- The panel closes the front of a wet acid bench below its pump tray.
- Datum: bench centre x = 0, worktop's front edge y = 0, room floor z = 0. Its front face lies at y = 105, for toe room.
- PP side cheeks: inner faces at x ±638, each with a groove 3 mm deep and 12.3 mm wide.
- PP pump tray above, underside at z 492. PP base floor behind, z 38 to 50.
- Four 12 mm console fins end on its front, centred at x ±107 and ±524. Any one may bring down 200 N.
- Foot pocket behind: right wall x -424, floor z 95, roof z 245. Its pedal, 100 mm across, is centred at x -510; its top is at z 126.
- Service access: uprights' inner faces x -365 and 60, sill z 115. A guard board between the uprights, 26 mm behind the panel, reaches down to z 380. Both arms must reach in.
- Levelling feet behind have 5 mm plates, turned by a flat spanner.
- Hydrofluoric acid may splash it. 40 a year.

The panel has to join PP boards at both ends, on top and behind, and let in a shoe and two arms. I rout it from 12 mm PP sheet, which resists the acid and welds to its neighbours. It is 1282 mm long, so each end sits 3 mm deep in a cheek's groove, which places it for welding.

- **Foot opening:** 171 × 150 mm. It leaves about 35 mm on each side of the pedal and 119 mm above it.
- **Service opening:** 425 × 325 mm, flush with the uprights and the sill. The guard behind it leaves 265 mm of the height free, which is room for both arms.
- **Strip above it:** 52 mm high. With one fin's 200 N at mid-span, 200 × 425 / 4 = 21,250 N mm, which is 3.9 MPa even without help from the tray.
- **Lower edge:** 5 mm above the floor, so a flat spanner reaches the feet's plates.

The openings' corners keep a 4 mm radius from the cutter.

CAD program (CadQuery, mm):

```python
"""Base front, lying flat: x runs from its left end, y up from its lower edge, and its front face is z = 12."""

import cadquery as cq

T = 12  # white PP sheet
XO = 650
SKIRT = 5
XI = XO - T
HOUSING = 3
HOUSED = (-XI - HOUSING, XI + HOUSING)
CORNER = 4
SILL_Z = 115
BAY_Z = 492
BASE_FRONT = (HOUSED, (SKIRT, BAY_Z))
POCKET, HATCH = ((-595, -424), (95, 245)), ((-365, 60), (SILL_Z, 440))


def mid(ends):
    return (ends[0] + ends[1]) / 2


def size(ends):
    return ends[1] - ends[0]


def span(u, v):
    """A sheet-thick rectangle in the bench's sizes, with the board's corner at the origin."""
    return (
        cq.Workplane("XY", origin=(-HOUSED[0], -SKIRT, 0))
        .center(mid(u), mid(v))
        .rect(size(u), size(v))
        .extrude(T)
    )


result = span(*BASE_FRONT)
for u, v in (POCKET, HATCH):
    result = result.cut(span(u, v).edges("|Z").fillet(CORNER))
```
